Behind each column of a car wash gantry a thin steel arm carries the track of the side brushes, and this part braces that arm against 625 N of sideways thrust in either direction. Seen from above, with distances out from the middle of the bay and back from the door plane, the column's rear face lies 420 mm back with a hole for M10 at 1,291 mm out, and the arm's inner face lies 1,616 mm out with a hole for M10 at 1,015 mm back, both at one height; a fan housing reaches to 1,380 mm out between 700 and 900 mm back. Spray reaches it, and 600 are needed a year.

The brace joins two faces at right angles, past a fan. A strip of S235, 60 × 5 mm, does it with two bends: one end lies flat on the column, the other flat on the arm, and each takes one bolt. It is laser cut, folded, galvanised and painted.

The diagonal is 638 mm long and runs 27.6 degrees off the direction of the rails, well outside the fan housing. The thrust gives 625/sin 27.6° = 1,350 N along it. As a strut with hinged ends it would buckle at π² × 210,000 × 625/638² = 3,200 N, more than twice that.

The foot is the more highly stressed place, because its bolt sits 29 mm from the bend. The pull off the column is 1,350 × cos 27.6° = 1,200 N. It bends the foot most at the bolt, where the 11 mm hole leaves 49 mm of the width: 1,200 N × 29 mm/(49 × 5²/6) = 170 N/mm², below the steel's 235. That is why the strip is 5 mm thick and the bolts stand close to the bends.

The part in CadQuery (millimetres):

```python
"""Outrigger stay. Passes outside the fan, from the column's inner corner to the track's end, and takes the traverse's thrust."""

import math
import cadquery as cq

COLUMN_BACK = 420
OUTRIGGER_X = 1616
STAY_XS, STAY_YS, STAY_Z, STAY_W, STAY_T = (1262, 1320), (985, 1045), 2660, 60, 5  # from where to where its flat ends lie on the column (x) and on the arm (y); then height, width and thickness
CLEARANCE = {3: 3.4, 4: 4.5, 4.2: 4.6, 4.8: 5.3, 5: 5.5, 6: 6.6, 8: 9, 10: 11, 12: 13.5, 20: 22}

corners = [(x, COLUMN_BACK) for x in STAY_XS] + [(OUTRIGGER_X, y) for y in STAY_YS]

# The inner face's corners, one thickness to the left of the outer face
slope = math.atan2(STAY_YS[0] - COLUMN_BACK, OUTRIGGER_X - STAY_XS[1])
inner = [
    (STAY_XS[0], COLUMN_BACK + STAY_T),
    (STAY_XS[1] - STAY_T * math.tan(slope / 2), COLUMN_BACK + STAY_T),
    (OUTRIGGER_X - STAY_T, STAY_YS[0] + STAY_T * math.tan((math.pi / 2 - slope) / 2)),
    (OUTRIGGER_X - STAY_T, STAY_YS[1]),
]

stay = (
    cq.Workplane("XY", origin=(0, 0, STAY_Z - STAY_W / 2))
    .polyline(corners + inner[::-1])
    .close()
    .extrude(STAY_W)
)

# Bends: inside radius equal to the thickness
for bends, radius in ((corners[1:3], 2 * STAY_T), (inner[1:3], STAY_T)):
    for x, y in bends:
        stay = stay.edges(cq.selectors.NearestToPointSelector((x, y, STAY_Z))).fillet(radius)

# Holes for the M10 bolts at the foot and the tip
stay = (
    stay.copyWorkplane(cq.Workplane("XZ", origin=(0, COLUMN_BACK, 0)))
    .pushPoints([(sum(STAY_XS) / 2, STAY_Z)])
    .hole(CLEARANCE[10], STAY_T)
    .copyWorkplane(cq.Workplane("YZ", origin=(OUTRIGGER_X, 0, 0)))
    .pushPoints([(sum(STAY_YS) / 2, STAY_Z)])
    .hole(CLEARANCE[10], STAY_T)
)

result = stay
```
